A seam-following welding head stands on one small wheel. The wheel's bracket has to be joined to the bottom of the head's upright, which is an open tube; design the piece between them.

Datum: the tube's axis and its lower end. The tube is 100 x 40 mm with a 4 mm wall and 8 mm outside corner radii. The bracket is two upright steel plates, each 8 mm thick and 36 mm long in the tube's 40 mm direction. Their inner faces are 12 mm either side of the axis. All joints are welded.

The wheel pushes up with 740 N if the head's balance spring fails, and sideways with 75 N, 95 mm below the piece. The joint being welded is close by, so expect heat and spatter. Annual need: 60, two per machine.

The tube is open just where the bracket plates must stand, so it needs a floor. I close it with a flat plate of the tube's own outline, 100 x 40 mm with 8 mm corners, so that nothing sticks out beside the work.

The load hardly bends it. The bracket plates reach 18 mm either side of the axis, and the tube's long walls begin at 16, so the 740 N passes almost straight up into those walls. The sideways push makes a couple of 75 x 95 / 32 = 223 N on the two plates, which is small.

At 8 mm the cap is as thick as the bracket plates, so they can be welded without burning through. S235, laser-cut, with no holes, so no spatter enters the tube from below.

The part in build123d (millimetres):

```python
"""Frame cap. The tube's axis is Z; z = 0 is the underside, which takes the bracket, and the tube's lower end lies at z = 8."""

from build123d import *

FRAME_W = 100
FRAME_POST = (FRAME_W, 40, 4)
FRAME_CAP_T = 8
CUT = Mode.SUBTRACT


def outline(points, plane=Plane.XY, holes=(), radius=0):
    """A polygon with round holes (x, y, diameter) and rounded corners."""
    if sum(a[0] * b[1] - b[0] * a[1] for a, b in zip(points, [*points[1:], points[0]])) < 0:
        points = points[::-1]
    with BuildSketch(plane) as sketch:
        Polygon(*points, align=None)
        if radius:
            fillet(sketch.vertices(), radius)
        for x, y, d in holes:
            with Locations((x, y)):
                Circle(d / 2, mode=CUT)
    return sketch.sketch


def oblong(x0, x1, y0, y1, holes=(), radius=0, plane=Plane.XY):
    return outline([(x0, y0), (x1, y0), (x1, y1), (x0, y1)], plane, holes, radius)


def centred(w, h, holes=(), radius=0, plane=Plane.XY):
    return oblong(-w / 2, w / 2, -h / 2, h / 2, holes, radius, plane)


def make_plate(w, h, t, holes=(), radius=0):
    with BuildPart() as part:
        extrude(centred(w, h, holes, radius), t)
    return part.part


result = make_plate(*FRAME_POST[:2], FRAME_CAP_T, radius=2 * FRAME_POST[2])
```
